This small gear sits on the motor of a toy aircraft's rotor drive, and runs at up to 37,300 rpm. Heights are from the end of the motor's shaft.

- Shaft: 1.0 mm, with a straight knurl 1.08 mm over its crests. The motor's face is at 4.5.
- Mating wheel: acetal, 69 teeth, module 0.3, 20°, profile shift −0.3, thinned by 0.04 mm; centre distance 12.0 mm. Its teeth lie between 1.2 and 2.7, and can rise by 0.3.
- Peak torque 1.4 mN m, in one direction.
- The motor is fitted with the gear already on, through a 5 mm hole.
- Runs dry, beside people's ears.
- 160,000 a year, at toy prices.

Centre distance and wheel leave 2 x 12 / 0.3 − 69 = 11 teeth. So few teeth would be undercut, and a profile shift of +0.3 takes most of that away while matching the wheel's −0.3.

I mould it in PA6, which runs dry and quietly against acetal. Before any losses, the torque gives 1.4 / 1.65 = 0.85 N at the teeth. Over a face of 1.5 mm, with a form factor of 0.25, that is 0.85 / (1.5 x 0.3 x 0.25) = 7.6 MPa, which nylon carries.

The teeth run from 1.1 to 3.8 mm, so the wheel stays in mesh when it rises. Below them a plain hub, 2.2 mm across, lengthens the grip on the shaft. The bore is 0.98 mm and the knurl bites into it, so the press does not rely on friction alone. A lead-in at the motor's end starts the shaft.

Over its tips the pinion measures 4.1 mm, and passes the 5 mm hole.

The model, in FreeCAD:

```python
"""Pinion."""

import math
import FreeCAD as App
import Part
from FreeCAD import Vector

DRAFT = 0.7  # degrees, on the hub
MODULE = 0.3
PINION_TEETH = 11
SHIFT = 0.3
BACKLASH = 0.04
PRESSURE = 20
DEDENDUM = 1.4
PINION_L, PINION_HUB_L, PINION_HUB_D, PINION_BORE = 3.8, 1.1, 2.2, 0.98


def post(d, z0, z1, draft=DRAFT):
    """A drafted round post, d across at z0, that grows toward z1."""
    height = z1 - z0
    return Part.makeCone(d / 2, d / 2 + height * math.tan(math.radians(draft)), height, Vector(0, 0, z0))


def polar(r, degrees):
    return Vector(r * math.cos(math.radians(degrees)), r * math.sin(math.radians(degrees)), 0)


def toothed(teeth, shift):
    """Involute outline with a tooth on +x."""
    pitch_r, alpha = MODULE * teeth / 2, math.radians(PRESSURE)
    base_r, tip_r, root_r = pitch_r * math.cos(alpha), pitch_r + MODULE * (1 + shift), pitch_r - MODULE * (DEDENDUM - shift)
    involute = lambda a: math.tan(a) - a
    at_pitch = (math.pi * MODULE / 2 + 2 * shift * MODULE * math.tan(alpha) - BACKLASH) / (2 * pitch_r)
    half = lambda r: math.degrees(at_pitch + involute(alpha) - involute(math.acos(min(base_r / r, 1))))
    start_r = max(base_r, root_r - 0.05)
    mid_r = (start_r + tip_r) / 2
    pitch = 360 / teeth
    root_half = half(start_r)  # the flanks run radially below the base circle
    edges = []
    for i in range(teeth):
        a = i * pitch
        rising = [polar(r, a - half(r)) for r in (start_r, mid_r, tip_r)]
        falling = [polar(r, a + half(r)) for r in (tip_r, mid_r, start_r)]
        root_start, root_end = polar(root_r, a - root_half), polar(root_r, a + root_half)
        edges += [
            Part.LineSegment(root_start, rising[0]).toShape(),
            Part.Arc(*rising).toShape(),
            Part.LineSegment(rising[-1], falling[0]).toShape(),
            Part.Arc(*falling).toShape(),
            Part.LineSegment(falling[-1], root_end).toShape(),
            Part.Arc(root_end, polar(root_r, a + pitch / 2), polar(root_r, a + pitch - root_half)).toShape(),
        ]
    return Part.Face(Part.Wire(edges))


outline = toothed(PINION_TEETH, SHIFT).translated(Vector(0, 0, PINION_HUB_L))
pinion = outline.extrude(Vector(0, 0, PINION_L - PINION_HUB_L))
pinion = pinion.fuse(post(PINION_HUB_D, 0, PINION_HUB_L)).removeSplitter()
pinion = pinion.cut(Part.makeCylinder(PINION_BORE / 2, PINION_L))
pinion = pinion.cut(Part.makeCone(PINION_BORE / 2, PINION_BORE / 2 + 0.15, 0.15, Vector(0, 0, PINION_L - 0.15)))

result = pinion.removeSplitter()
Part.show(result)
```
